- Tells a robot that its bumper has been struck, by blocking a light beam.
- Datum: a vertical pivot post, 5.8 mm across, with z = 0 at mid-height of the room on it. That room runs from z = -3 to 3.2.
- At x = -46 the bumper's rib rests against it at y = -6 and pushes it up to 3 mm toward +Y.
- A coil spring, 4.2 mm inside and 12 mm long when fitted, stands at x = -20 between the lever and a fixed seat at y = 13.5. It pushes with about 1.6 N toward -Y, and has to stay with the lever during assembly.
- The optical switch has a slot, 5 mm wide, centred on x = -37 and running along Y. It is open at the top at z = -4.4 and its floor is at z = -11.8. The beam crosses at y = 3.7; it must be clear at rest and blocked when the bumper is in.
- Dry, no lubrication.
- 120,000 a year.

Acetal runs on a plastic post without grease and springs back from knocks, and moulding makes arm, flag and spring seat in one piece. It has to be black, coloured with carbon black: natural acetal, 2 mm thick, lets part of the switch's infrared light through.

The hub is 10 mm across and 6 mm high, with a 6.2 mm bore for free play on the post. From it an arm, 3 mm thick, runs to x = -38 and then bends toward the bumper to meet the rib.

The flag hangs from the arm at x = -37, 2 mm thick in the 5 mm slot, and reaches z = -10. It is 5 mm long in Y at its root and tapers slightly, so at rest it ends at about y = 2.4, 1.3 mm short of the beam. A full push swings the lever by 3.7 degrees and moves the flag 3 x 37 / 46 = 2.4 mm, which carries its edge 1.1 mm past the beam.

A pip, 7.5 mm long, holds the spring. Its root is 4.28 mm across, a light press in the end coil, so lever and spring go in as one. Beyond that it narrows and leaves the other coils free.

The model, in CadQuery:

```python
"""Left lever."""

import math
import cadquery as cq

DRAFT = 1
LEVER_H = 6
LEVER_T = 3
LEVER_PIN = 5.8
LEVER_HUB = 10
NOSE = (46, 4.5)
FLAG_X = 37
SPRING_X = 20
SPRING_D = 5
SPRING_WIRE = 0.4
PIP_L = 7.5


def make_lever():
    """Bears on a rib of the bumper, and swings its flag into the beam of an optical switch when that is struck."""
    kink = FLAG_X + 1
    path = [(0, 0), (-kink, 0), (-NOSE[0], -NOSE[1])]
    lever = cq.Workplane("XY").circle(LEVER_HUB / 2).extrude(LEVER_H / 2, both=True)
    for a, b in zip(path, path[1:]):
        dx, dy = a[0] - b[0], a[1] - b[1]
        arm = (
            cq.Workplane("XY")
            .center((a[0] + b[0]) / 2, (a[1] + b[1]) / 2)
            .slot2D(math.hypot(dx, dy) + LEVER_T, LEVER_T, math.degrees(math.atan2(dy, dx)))
            .extrude(LEVER_H / 2, both=True)
        )
        lever = lever.union(arm)
    lever = lever.union(cq.Workplane("XY").box(2, 5, LEVER_H).translate((-FLAG_X, 0, 0)))

    hole = LEVER_PIN + 0.4
    lever = lever.faces("<Z").workplane(origin=(0, 0, 0)).cskHole(hole, hole + 0.8, 90)

    flag_h = 10 - LEVER_H / 2
    narrowing = 2 * flag_h * math.tan(math.radians(DRAFT))
    flag = (
        cq.Workplane("XY", origin=(-FLAG_X, 0, -10))
        .rect(2 - narrowing, 5 - narrowing)
        .workplane(offset=flag_h)
        .rect(2, 5)
        .loft()
    )

    # The spring's end coil is pressed onto the root of a long pip, and so travels with the lever
    root, grip = LEVER_T / 2, SPRING_D / 2 - SPRING_WIRE + 0.04
    pip = (
        cq.Workplane("XY", origin=(-SPRING_X, 0, 0))
        .polyline([(0, 0), (grip, 0), (grip, root + 1), (grip - 0.4, root + 1.8), (1.3, root + PIP_L), (0, root + PIP_L)])
        .close()
        .revolve(360, (0, 0), (0, 1))
    )
    return lever.union(flag).union(pip)


result = make_lever()
```
